Please design the bottom plate of the stand that carries our spray robot on a die casting machine. Take the robot's turning axis as x = 0, y = 0, with x to the rear.

The platen under it has M24 threads at x = −382 and 40, each at y = ±130 and ±370. Its flat face runs from x = −590 to 130 and y = ±825. Six steel posts, 100 mm square, stand on the plate at x = −382 and 40, each at y = −500, 0 and 500. The four outer posts have gussets that run 90 mm further outwards.

The arm mostly reaches forward but can swing right round, and then pulls up to 8 kN on each bolt. Expect heat and water mist. We need 50 a year.

The plate has to spread six posts onto eight bolts, and the posts are best welded to it, so it is S235: a 650 × 1,500 mm blank, profile-cut from 25 mm plate.

Each bolt centre lies 80 mm from the nearest post face. At 8 kN that bends the plate with 640 N m; a strip 160 mm wide then sees 38 MPa. At the rear bolts the plate ends 55 mm behind their centres, which leaves a strip of 135 mm and 46 MPa, about a fifth of the steel's yield strength. The holes are drilled at 26 mm, which gives an M24 bolt 1 mm all round for the platen's tolerances.

The plate runs to x = −555, 123 mm ahead of the front posts. With the arm forward, the rear bolts therefore pull on a 595 mm lever. Behind the rear posts only a 5 mm ledge is left for the weld. Sideways it ends 110 mm beyond the gussets. The plate is painted after welding.

The part in build123d (millimetres):

```python
"""Foot."""

from collections import namedtuple
from functools import cache
from math import acos, radians, sin, tan
from build123d import *

X, Y, Z = Vector(1, 0, 0), Vector(0, 1, 0), Vector(0, 0, 1)
ADD = Mode.ADD
CUT = Mode.SUBTRACT
Drill = namedtuple("Drill", "at along d depth tap tap_depth pitch ream", defaults=(0, 0, 0, False))
LEAD_IN = 0.5


def oblong(u0, u1, v0, v1, r=0):
    return [(u0, v0, r), (u1, v0, r), (u1, v1, r), (u0, v1, r)]


PLATE = 25
FOOT_PLAN = oblong(-555, 95, -750, 750, 3)
POST_X = (-382, 40)
PLATEN_HOLES = [Drill(Vector(x, y, PLATE), -Z, 26, PLATE + 1) for x in POST_X for y in (-370, -130, 130, 370)]  # M24, into the machine's platen


def corners(points):
    """Each corner (u, v, radius) of an outline: its point, or the start, middle and end of its arc."""
    out = []
    for a, b, c in zip([points[-1], *points], points, [*points[1:], points[0]]):
        here, r = Vector(*b[:2]), b[2] if len(b) > 2 else 0
        if not r:
            out.append([here])
            continue
        back, on = (Vector(*a[:2]) - here).normalized(), (Vector(*c[:2]) - here).normalized()
        half = acos(back.dot(on)) / 2
        out.append([here + back * (r / tan(half)), here + (back + on).normalized() * (r / sin(half) - r), here + on * (r / tan(half))])
    return out


def figure(points):
    """The sketch of an outline."""
    turns = corners(list(points))
    with BuildSketch() as sketch:
        with BuildLine():
            for turn, following in zip(turns, turns[1:] + turns[:1]):
                if len(turn) == 3:
                    ThreePointArc(*turn)
                if (following[0] - turn[-1]).length > 1e-6:
                    Line(turn[-1], following[0])
        make_face()
    return sketch.sketch


def slab(points, along, start, end, edge=0):
    """An outline in (y, z), (x, z) or (x, y), extruded along the third axis, with its rims rounded by edge."""
    plane = Plane.YZ.offset(start) if along == X else Plane.XZ.offset(-start) if along == Y else Plane.XY.offset(start)
    with BuildPart() as part:
        extrude(plane * figure(points), end - start, dir=along)
        if edge:
            ends = part.faces().sort_by(Axis((0, 0, 0), along))
            fillet(ends[0].edges() + ends[-1].edges(), edge)
    return part.part


def prism(points, along, start, end, edge=0, mode=ADD):
    add(slab(points, along, start, end, edge), mode=mode)


def spun(points):
    """An outline in (diameter, z), revolved about z."""
    with BuildPart() as part:
        revolve(Plane.XZ * figure([(p[0] / 2, *p[1:]) for p in points]), Axis.Z)
    return part.part


@cache
def drill_shape(d, depth, tap_d, tap_depth, ream):
    point = d / 2 / tan(radians(59))
    if tap_d:
        return spun([(0, -0.3), (tap_d, -0.3), (tap_d, tap_depth), (d, tap_depth), (d, depth), (0, depth + point)])
    if ream:
        return spun([(0, -0.3), (d, -0.3), (d, depth), (0, depth + point)])
    return spun([(0, -0.3), (d, -0.3), (d, depth), (0, depth + point)])


def mouth_depth(bore, bores):
    """How far under its face a bore begins, where it lies in a wider one."""
    return max([0, *(other.depth for other in bores if other.at == bore.at and other.along == bore.along and other.d > bore.d)])


@cache
def slot_shape(long, w, depth):
    with BuildPart() as part:
        with BuildSketch(Plane.XY.offset(-LEAD_IN)) as outline:
            SlotOverall(long, w)
        extrude(outline.sketch, LEAD_IN - depth)
        extrude(outline.sketch, LEAD_IN + 0.3, taper=-45)
    return part.part


def machined(bores=(), holes=(), slots=()):
    """Slots and bores with their lead-ins, then the drilled, reamed and tapped holes."""
    tools = [place * slot_shape(*size) for place, *size in slots]
    for bore in bores:
        top, lead = mouth_depth(bore, bores), LEAD_IN * bore.fit
        rim = [(bore.d + 2 * lead + 0.6, top - 0.3), (bore.d, top + lead)] if lead else [(bore.d, top - 0.3)]
        tools.append(Plane(bore.at, z_dir=bore.along) * spun([(0, top - 0.3), *rim, (bore.d, bore.depth), (0, bore.depth)]))
    tools += [Plane(h.at, z_dir=h.along) * drill_shape(h.d, h.depth, h.tap, h.tap_depth, h.ream) for h in holes]
    add(tools, mode=CUT)


plan = FOOT_PLAN
thick = PLATE
holes = PLATEN_HOLES
bores = ()
slots = ()

with BuildPart() as part:
    prism(plan, Z, 0, thick)
    if holes:
        machined(bores, holes, slots)

result = part.part
```
